Two folding wire handles turn on a camping pot's wall, and this part holds them there.

- The wall is titanium, 0.5 mm thick, with an outside radius of 47.5 mm. It holds water, so it can't be pierced.
- The handles' ends are upright 3 mm wires with their centres at radius 49 mm, 25° to each side of the part's centre line. They are sprung by 2°, so their tips lean and rub on what holds them.
- Measured from the part's mid-height, each handle has one end from 9.5 to 27.5 mm above and one the same distance below. Beyond 27.5 mm the wires bend away and swing through up to 182°.
- The wires must turn, but not rattle or slide out.
- The full pot is carried level by the handles: 30 N, acting on the pot's axis.
- Flames reach this part.
- 30,000 a year.

Spot welding to a titanium wall calls for titanium, here 0.8 mm sheet pressed to the wall's curve. I make one plate with two upright folds. A pair of clips would need locating one by one, while a single pressing fixes the distance between the pivots.

Each fold has an inside radius of 1.65 mm about the pivot, 0.15 mm more than the wire. The sprung tips lean across this play and rub in the folds, so the wires turn without a rattle. The plate is 54.5 mm tall, so the wire bends pass its ends with 0.25 mm to spare and keep the handles from sliding out.

The load acts 44 mm from the pivots: 30 N × 44 mm = 1,330 N·mm. Three welds in each flange, 22.5 mm apart, put 45 mm between top and bottom, so the two top welds share about 30 N of pull. The corners are rounded to 5 mm, and the top and bottom edges each have a round notch of 7 mm radius.

The part in CadQuery (millimetres):

```python
"""Hinge plate."""

from math import acos, cos, degrees, radians, sin
import cadquery as cq


def polar(r, angle):
    return cq.Vector(r * cos(radians(angle)), r * sin(radians(angle)), 0)


POT_R = 47.5
WIRE = 3
PIVOT_R, PIVOT_ANGLE = POT_R + WIRE / 2, 25  # to each side of -x
STUB_PLAY = 0.15
PLATE_H, PLATE_W, PLATE_CORNER_R, PLATE_NOTCH_R = 54.5, 57.5, 5, 7
PLATE_T = 0.8
FOLD_R, FOLD_FOOT_R = WIRE / 2 + STUB_PLAY, 4
WELD_ANGLE, WELD_PITCH, WELD_D, WELD_DEPTH = 32.6, 22.5, 2, 0.12
PLATE_WELDS = [(180 + side * WELD_ANGLE, k * WELD_PITCH) for side in (-1, 1) for k in (-1, 0, 1)]


def plate_section(offset):
    """The wall in plan with a fold over each pivot, grown by offset."""
    r = POT_R + offset
    foot = degrees(acos(((POT_R + FOLD_FOOT_R) ** 2 + PIVOT_R**2 - (FOLD_R + FOLD_FOOT_R) ** 2) / (2 * (POT_R + FOLD_FOOT_R) * PIVOT_R)))
    points = []
    for pivot in (180 - PIVOT_ANGLE, 180 + PIVOT_ANGLE):
        centre = polar(PIVOT_R, pivot)
        # where the fold's arc meets the arc of each foot
        start, end = [
            centre + (polar(POT_R + FOLD_FOOT_R, pivot + side * foot) - centre) * ((FOLD_R + offset) / (FOLD_R + FOLD_FOOT_R))
            for side in (-1, 1)
        ]
        points += [polar(r, pivot - foot), start, end, polar(r, pivot + foot)]

    section = cq.Workplane("XY").moveTo(r, 0).threePointArc(polar(r, 75), points[0])
    for point in points[1:] + [polar(r, 0)]:
        section = section.tangentArcPoint(point, relative=False)
    return section.close()


def weld_dents(r, places, d):
    return [
        cq.Solid.makeCone(
            d / 2 - WELD_DEPTH,
            d / 2 + WELD_DEPTH,
            2 * WELD_DEPTH,
            polar(r - WELD_DEPTH, angle) + cq.Vector(0, 0, z),
            polar(1, angle),
        )
        for angle, z in places
    ]


plate = (
    plate_section(PLATE_T)
    .extrude(PLATE_H, both=True)
    .cut(plate_section(0).extrude(PLATE_H, both=True))
)

notches = (
    cq.Workplane("YZ")
    .pushPoints([(0, -PLATE_H / 2), (0, PLATE_H / 2)])
    .circle(PLATE_NOTCH_R)
    .extrude(-2 * POT_R)
)
outline = (
    cq.Workplane("YZ")
    .rect(PLATE_W, PLATE_H)
    .extrude(-2 * POT_R)
    .edges("|X")
    .fillet(PLATE_CORNER_R)
    .cut(notches)
)
plate = plate.intersect(outline)

for dent in weld_dents(POT_R + PLATE_T, PLATE_WELDS, WELD_D):
    plate = plate.cut(cq.Workplane(obj=dent))

result = plate
```
